- Cross member that carries the sliding rods of a treatment chair's headrest, and in the leg rest those of its foot section. Four per chair, 4,800 a year.
- It is welded between two side rails, 40 mm high, whose inner faces are 370 mm apart. Its top must be flush with theirs, because a cushion board lies on both.
- Two round steel tubes, 22 mm outside, pass through it fore and aft and are welded in, 130 mm each side of the middle. Their axes lie 17 mm below the top in the back, and 23 mm below it in the leg rest.
- On one of the two members in the back, and on one of the two in the leg rest, an M8 weld nut with a 10.5 mm collar sits on the underside at one of those tubes, for a clamp screw that reaches the rod.
- Worst load: 1,500 N, up or down, at one round tube.

The two rod depths, 17 and 23 mm, add up to the rails' 40 mm height. So one piece serves both places: it goes in one way up in the back and turned over in the leg rest.

I use 30 x 40 x 2 mm box tube in S355, sawn to 370 mm. The 22.5 mm cross holes lie 17 mm from one face. At 22 mm they would leave no clearance round the 22 mm tubes, each of which has to pass through two members in line; the extra half millimetre gives 0.25 mm all round. The nut may land on either face and at either end, so the 10.5 mm holes for its collar go through both walls at both ends. That is four drilling positions in one jig, and no handed parts.

The load acts 55 mm from a rail. Taken as a simple beam, the moment is 1,500 x 55 x 315 / 370 = 70 Nm. With all the holes taken off, the cross holes at 22.5 mm, the section keeps about 1,560 mm³, so it sees about 45 MPa, before the welded-in round tube gives some of that strength back.

The model, in OpenSCAD:

```openscad
// Guide tube.

$fn = 96;
eps = 0.01;

SIDES = [-1, 1];
RAIL = [30, 40, 2, 4];  // wide, high, wall, r
NUT_COLLAR = 10.5;
FRAME_Y = 200;
ROD_Y = 130;
HEAD_DEPTH = 17;
SLIDE_HOLE = 22.5;  // the hole clears a 22 mm round tube

BETWEEN_RAILS = FRAME_Y - RAIL[0] / 2;

module rounded_rect(wide, high, r) {
    offset(r = r)
        offset(delta = -r)
            square([wide, high], center = true);
}

// A box tube along x, with its top at z = 0.
module tube(section, x0, x1) {
    wide = section[0];
    high = section[1];
    wall = section[2];
    r = section[3];

    translate([x0, 0, -high / 2])
        rotate([90, 0, 90])
            difference() {
                linear_extrude(x1 - x0)
                    rounded_rect(wide, high, r);
                translate([0, 0, -eps])
                    linear_extrude(x1 - x0 + 2 * eps)
                        rounded_rect(wide - 2 * wall, high - 2 * wall, r - wall);
            }
}

module collar_holes() {
    for (s = SIDES)
        translate([s * ROD_Y, 0, -RAIL[1] - eps])
            cylinder(d = NUT_COLLAR, h = RAIL[1] + 2 * eps);
}

module slide_holes() {
    for (s = SIDES)
        translate([s * ROD_Y, 0, -HEAD_DEPTH])
            rotate([90, 0, 0])
                cylinder(d = SLIDE_HOLE, h = RAIL[0] + 2 * eps, center = true);
}

difference() {
    tube(RAIL, -BETWEEN_RAILS, BETWEEN_RAILS);
    collar_holes();
    slide_holes();
}
```
